This upright stands in a sideboard's front frame, between a cupboard door on its left and a stack of drawers on its right. We need 200 a year.

Datum: x from its centreline, y back from the cabinet front, z from its foot.

- Rails above and below, at z = 719 and 0, are drilled for 8 × 40 mm dowels at x = ±12, y = 13.
- The door opening ends at x = -24. Two butt hinges sit there, centred at z = 112.5 and 606.5. Their leaves are 75 mm high and 2 mm thick, reach back to y = 18, and take three 3 × 20 screws at y = 10.5, 27 mm apart.
- Three drawer rails, 45 mm deep, butt at x = 24, centred at z = 171.5, 359.5 and 547.5. They are drilled for the same dowels at y = 11 and 28.
- A partition's 8 mm edge, centred at x = 2, enters 7.5 mm from behind, at y = 45.

Someone leaning on the open door pulls the upper hinge with 217 N. The room is heated and dry.

The post has to hold hinge screws in one side and dowels in the other, so it is solid mahogany with the grain upright, 48 × 45 mm and 719 mm long.

It is planed and sawn, then routed. The hinge recesses are 2 mm deep, so the leaves lie flush, and they run out at the front face. Their inner corners have a 5 mm radius, which a router cutter leaves without any chisel work. The pilots are 2.1 mm wide and 21 mm deep. The 217 N is shared by three screws, about 72 N each.

The dowel holes are 20.5 mm deep, half a dowel plus room for glue. Hinge pilots and dowel holes together take up about 44.5 mm with their drill points, so they could not meet in 48 mm even if they were opposite each other.

The partition's groove is 8.2 mm wide and 8 mm deep. It runs the full length, so the cutter goes straight through.

The model, in CadQuery:

```python
"""Drawer post. Here z runs from the floor, so its foot is at z = SILL, 127 mm up."""

import cadquery as cq

FIT, END_ROOM = 0.2, 0.5  # play across a glued tenon or panel, and at a sawn end
GROOVE = 8
TONGUE_T = 8  # tenons, and panel edges routed to size from sheet of any EN 315 thickness
DOWEL_D = 8
DOWEL_L = 40
SMALL_SCREW = 3  # wood screw diameter
PILOT = {SMALL_SCREW: 2.1}
HINGE_PILOT = 21
DRILL_POINT = 0.3  # in diameters
GAP = 2
DRAWER_H, DRAWER_RAIL_H = 151, 33
DRAWER_PITCH = DRAWER_H + 2 * GAP + DRAWER_RAIL_H
DOOR_H = 3 * DRAWER_PITCH + DRAWER_H
INNER_W = 48
POST_D = 45
SILL = 127
HEAD = SILL + DOOR_H + 2 * GAP
MID_Z = (SILL + HEAD) / 2
PARTITION_T = 12
TONGUE_X = (PARTITION_T - TONGUE_T) / 2  # a partition's tongues are flush with its right face
POST_DOWEL_X, POST_DOWEL_Y = (-12, 12), 13
DRAWER_DOWEL_Y = (11, 28)
DRAWER_Z = [MID_Z + (1.5 - i) * DRAWER_PITCH for i in range(4)]
DRAWER_RAIL_Z = [z - DRAWER_PITCH / 2 for z in DRAWER_Z[:3]]
HINGE_L = 75
LEAF_W = 21
LEAF_T = 2
LEAF_R = 5
KNUCKLE_R = 3
HINGE_Z = (-247, 247)
LEAF_SCREW_Y, LEAF_SCREW_Z = 10.5, (-27, 0, 27)


def holes(workplane, points, d, depth):
    """Blind holes that end in the drill's point."""
    drill = (
        cq.Workplane("XZ")
        .polyline([(0, 0), (d / 2, 0), (d / 2, -depth), (0, -depth - DRILL_POINT * d)])
        .close()
        .revolve(360, (0, 0), (0, 1))
    )
    return workplane.pushPoints(points).eachpoint(drill.val(), True)


def dowel_holes(workplane, points):
    return holes(workplane, points, DOWEL_D, DOWEL_L / 2 + END_ROOM)


def hinge_seats(x, mid_z):
    """Recesses for two hinge leaves in the left face at x."""
    return (
        cq.Workplane("ZY", origin=(x, 0, mid_z))
        .pushPoints([(z, 0) for z in HINGE_Z])
        .rect(HINGE_L + FIT, 2 * (LEAF_W - KNUCKLE_R) + FIT)
        .extrude(-LEAF_T)
        .edges("|X")
        .fillet(LEAF_R)
    )


post = cq.Workplane("XY", origin=(0, 0, SILL)).box(
    INNER_W, POST_D, HEAD - SILL, centered=(True, False, False)
)
groove = cq.Workplane("XY", origin=(TONGUE_X, POST_D - GROOVE, SILL)).box(
    TONGUE_T + FIT, GROOVE, HEAD - SILL, centered=(True, False, False)
)

sill_dowels = dowel_holes(
    cq.Workplane("YX", origin=(0, 0, SILL)), [(POST_DOWEL_Y, x) for x in POST_DOWEL_X]
)
head_dowels = dowel_holes(
    cq.Workplane("XY", origin=(0, 0, HEAD)), [(x, POST_DOWEL_Y) for x in POST_DOWEL_X]
)
rail_dowels = dowel_holes(
    cq.Workplane("YZ", origin=(INNER_W / 2, 0, 0)),
    [(y, z) for y in DRAWER_DOWEL_Y for z in DRAWER_RAIL_Z],
)
hinge_pilots = holes(
    cq.Workplane("ZY", origin=(-INNER_W / 2, 0, MID_Z)),
    [(z + dz, LEAF_SCREW_Y) for z in HINGE_Z for dz in LEAF_SCREW_Z],
    PILOT[SMALL_SCREW],
    HINGE_PILOT,
)

result = (
    post.cut(groove)
    .cut(sill_dowels)
    .cut(head_dowels)
    .cut(hinge_seats(-INNER_W / 2, MID_Z))
    .cut(hinge_pilots)
    .cut(rail_dowels)
)
```
